- Middle housing of a laser head, 100 x 100 x 180. The whole head, about 12 kg, hangs from it at 1 g.
- Datum: centre of the underside; z up.
- Inside, a lens cell of 62 diameter, z 109 to 149, moves 8.5 each way without touching.
- Its arm, 18 high and 10 wide, leaves through the +x face at z 136; the housing stops it.
- +x face: M3 at y 20, z 116, 136, 156, for the ball rail that guides the cell; M4 at y ±21, z 75, for its motor, and y 0, z 28 and 173, for a sealed cover over rail, motor and slot.
- +y face: M6 at x ±28, z 18 and 162.
- Blocks above and below: M6 at 80 x 80. Below, an O-ring 68 x 3 keeps dust out; above, a like one lies in the upper block's groove.
- Cooling water: two G1/8 ports in the -y face; 6.5 bores continue below at x -33, y ±27, each sealed by an O-ring 7 x 1.5 that lies in the lower block.
- 100 a year.

Cooling and low weight at 1 g point to aluminium 6061. The block is sawn from 110 mm square bar, milled to 100 all round, faced and bored. Extruded bar of 100 would save that milling, but it is not flat or true enough for the ball rail, which must run parallel to the bore. The 6 mm rounded edges and the arm's slot are milled too. It is black anodised.

A 46 bore runs right through. From z 99 up it widens to 64, which leaves 1 mm round the moving cell and 1.5 under it at its lowest.

The arm's slot is 35 high and 12 wide. With an arm of 18 it stops the cell at exactly 8.5 each way.

The water ports must stay below the wide bore. At x -33 a drilling of 8.8 leaves 5.6 mm to the 46 bore, but would break into the 64 one. So the ports sit at z 25 and 85, one over the other. Each drilling meets its own vertical gallery, which opens in the underside.

The O-ring's groove is cut in the underside, and blind threads hold the neighbours.

CAD program (OpenSCAD, mm):

```openscad
// Collimator block. z is measured from the nozzle's tip, so the underside lies at z 270. The water comes from the fibre's plug to the upper port, runs down past the focusing lens to the cover glass, and back up to the lower port.

$fn = 96;
eps = 0.01;

function about(middle, size) = [middle - size / 2, middle + size / 2];
function row(count, pitch, middle = 0) = [for (k = [0 : count - 1]) middle + pitch * (k - (count - 1) / 2)];
function grid(du, dv, middle = [0, 0]) = [for (u = about(middle[0], du), v = about(middle[1], dv)) [u, v]];

PIVOT_LENGTH = 360;
FOCUS_TRAVEL = 8.5;

PIPE = [9.73, 0.907, 9];  // G1/8, ISO 228: diameter, pitch, depth
PIPE_DRILL = 8.8;
HEAD_HALF = 50;
HEAD_SCREWS = grid(56, 144);
HEAD_SIZE = [2 * HEAD_HALF, 2 * HEAD_HALF];
HEAD_R = 6;
COLLIMATOR_Z = [270, 450];
STACK_SCREWS = grid(80, 80);
CORD = 3;
SQUEEZED = 2.35;
GROOVE_W = 3.9;
BLOCK_SEAL_D = 68;
LENS_D = 50;
CELL_ROOM = 64;
CELL_Z = [379, 419];
WATER_PORT_Z = [295, 355];
PORT_OVERRUN = 5;
GALLERY_D = 6.5;
GALLERIES = [for (y = about(0, 54)) [-33, y]];
FOCUS_MOTOR_SCREWS = [for (y = about(0, 42)) [y, 345]];
FOCUS_ARM_Z = 406;
FOCUS_COVER_SCREWS = [[0, 298], [0, 443]];
FOCUS_ARM = [18, 10];
FOCUS_RAIL_Y = 20;
FOCUS_RAIL_HOLES = row(3, 20);

low = COLLIMATOR_Z[0];
top = COLLIMATOR_Z[1];
port = PIPE[0];
port_depth = PIPE[2];
water_ports = [for (z = WATER_PORT_Z) [GALLERIES[0][0], z]];

// Extrudes a section over a span of an axis. Sections are drawn in (y, z) for X, (x, z) for Y and (x, y) for Z.
module push(axis, span) {
    length = span[1] - span[0];
    if (axis == "X")
        translate([span[0], 0, 0]) rotate([90, 0, 90]) linear_extrude(length) children();
    else if (axis == "Y")
        translate([0, span[1], 0]) rotate([90, 0, 0]) linear_extrude(length) children();
    else
        translate([0, 0, span[0]]) linear_extrude(length) children();
}

module holes(axis, span, diameter, places = [[0, 0]]) {
    push(axis, span)
        for (p = places) translate(p) circle(d = diameter);
}

module rounded_rectangle(size, radius) {
    offset(r = radius) square([size[0] - 2 * radius, size[1] - 2 * radius], center = true);
}

module upright_slot(length, width) {
    hull()
        for (v = about(0, length - width)) translate([0, v]) circle(d = width);
}

// In a piece's underside.
module seal_groove(inside, low) {
    outside = inside + 2 * CORD;
    translate([0, 0, low - eps])
        rotate_extrude()
            translate([outside / 2 - GROOVE_W, 0]) square([GROOVE_W, SQUEEZED + eps]);
}

difference() {
    push("Z", COLLIMATOR_Z) rounded_rectangle(HEAD_SIZE, HEAD_R);

    holes("Z", [low - eps, top + eps], LENS_D - 4);
    holes("Z", [CELL_Z[0] - FOCUS_TRAVEL - 1.5, top + eps], CELL_ROOM);
    push("X", [0, HEAD_HALF + eps])
        translate([0, FOCUS_ARM_Z]) upright_slot(2 * FOCUS_TRAVEL + FOCUS_ARM[0], FOCUS_ARM[1] + 2);
    holes("X", [HEAD_HALF - 8, HEAD_HALF + eps], 3, [for (z = FOCUS_RAIL_HOLES) [FOCUS_RAIL_Y, FOCUS_ARM_Z + z]]);
    seal_groove(BLOCK_SEAL_D, low);
    holes("Z", [low - eps, low + 13], 6, STACK_SCREWS);
    holes("Z", [top - 13, top + eps], 6, STACK_SCREWS);
    holes("Y", [HEAD_HALF - 16, HEAD_HALF + eps], 6, [for (p = HEAD_SCREWS) [p[0], PIVOT_LENGTH + p[1]]]);
    holes("X", [HEAD_HALF - 10, HEAD_HALF + eps], 4, concat(FOCUS_MOTOR_SCREWS, FOCUS_COVER_SCREWS));
    holes("Y", [-HEAD_HALF - eps, port_depth - HEAD_HALF], port, water_ports);  // G1/8 ports
    for (i = [0 : len(GALLERIES) - 1]) {
        x = GALLERIES[i][0];
        y = GALLERIES[i][1];
        z = WATER_PORT_Z[i];
        holes("Y", [-HEAD_HALF - eps, y + PORT_OVERRUN], PIPE_DRILL, [[x, z]]);
        holes("Z", [low - eps, z], GALLERY_D, [[x, y]]);
    }
}
```
